Between the rear core of a stepper motor's rotor and its rear bearing there is a gap to fill.

- Datum: the rear face of the core, which is toothed steel with a 6 mm bore and carries one pole of the rotor's magnet.
- The bearing's inner ring, 5 mm bore and 8.5 mm across its face, begins 2.5 mm from the datum. A shim, nominally 0.2 mm thick and 8 mm across, lies against it and is picked at assembly.
- The shaft is 5.005 mm there.
- A spring pushes the bearing toward the core with 25 N.
- Everything here turns together at up to 1,800 rpm. The bearing's shield and outer ring stand still.
- As little magnetic flux as possible should leak into the bearing.
- 5,000 a year.

A steel ring would lead flux from the core straight into the bearing, so this one is aluminium 6061-T6, turned from bar, faced to length and tumbled.

The length is 2.5 − 0.2 = 2.3 mm; the picked shim takes up the tolerances. The outside is 7.5 mm. That stays within the inner ring's face, so the spacer cannot rub on the shield, and it overlaps the core by at least 0.6 mm round its bore. Allowing for the broken edges, 25 N on about 12 mm² is 2 MPa, which is nothing for the alloy. The bore is 5.1 mm, to slide over the journal without marking it. Edges are broken by 0.15 mm, so that both faces seat flat.

The part in build123d (millimetres):

```python
"""Rotor spacer."""

from build123d import *

spacer_play = 0.1
spacer_edge = 0.15
rotor_spacer_d = 7.5
rotor_spacer_length = 2.3
rotor_shaft_d = 5


def sleeve_section(bore, outside, length, edge, z=0):
    """A plain ring's section, with its four edges broken."""
    with BuildSketch(Plane.XZ) as section:
        with Locations((bore / 2, z)):
            Rectangle((outside - bore) / 2, length, align=Align.MIN)
        if edge:
            chamfer(section.vertices(), edge)
    return section.sketch


with BuildPart() as spacer:
    revolve(sleeve_section(rotor_shaft_d + spacer_play, rotor_spacer_d, rotor_spacer_length, spacer_edge), Axis.Z)

result = spacer.part
```
